We need the loose pin that ends the swing of a welding robot just past half a turn either way. A lug on the turning head pushes it along a slotted steel guide until it meets the slot's end.

Heights count from the machined pad under the guide. The slot is 44.8 mm wide up to 8.2 mm, and 32.4 mm wide from there to the guide's top at 24 mm. The lug's flat side spans 29 to 87 mm. The pin must slide freely, must not lift out, and may turn.

The drive's peak is 5,300 N m, and the pin runs 286 mm from the swing axis. There is welding dust and some grease about. 300 a year.

The pin has to slide, stay captive and take 5,300 N m / 0.286 m = 18.5 kN from the side. A round piece does all this whichever way it turns, so I turn it from 45 mm C45 bar.

The shank is 32 mm, with 0.4 mm of play in the upper slot. The foot is 44 mm across and 8 mm high. It's wider than the upper slot, so the guide holds it down with 0.2 mm to spare.

The pin is 48 mm high, which gives the lug about 18 mm of side to push on. The force then acts about 14 mm above the guide: 18,500 N × 14 mm / 3,217 mm³ = 81 MPa, modest for C45. That's the steady push; a blow at speed is still to be tested.

Edges carry 1 mm chamfers, so they don't dig into the slot. The surface is blackened.

The part in CadQuery (millimetres):

```python
"""Stop pin."""

import cadquery as cq

EDGE = 0.5  # chamfer on turned edges

# (diameter, z where it ends)
STOP_PIN = (32, 48)
STOP_FOOT = (44, 8)

foot = (
    cq.Workplane("XY")
    .circle(STOP_FOOT[0] / 2)
    .extrude(STOP_FOOT[1])
    .faces("|Z")
    .edges()
    .chamfer(2 * EDGE)
)

pin = (
    foot.faces(">Z")
    .workplane()
    .circle(STOP_PIN[0] / 2)
    .extrude(STOP_PIN[1] - STOP_FOOT[1])
    .faces(">Z")
    .edges()
    .chamfer(2 * EDGE)
)

result = pin
```
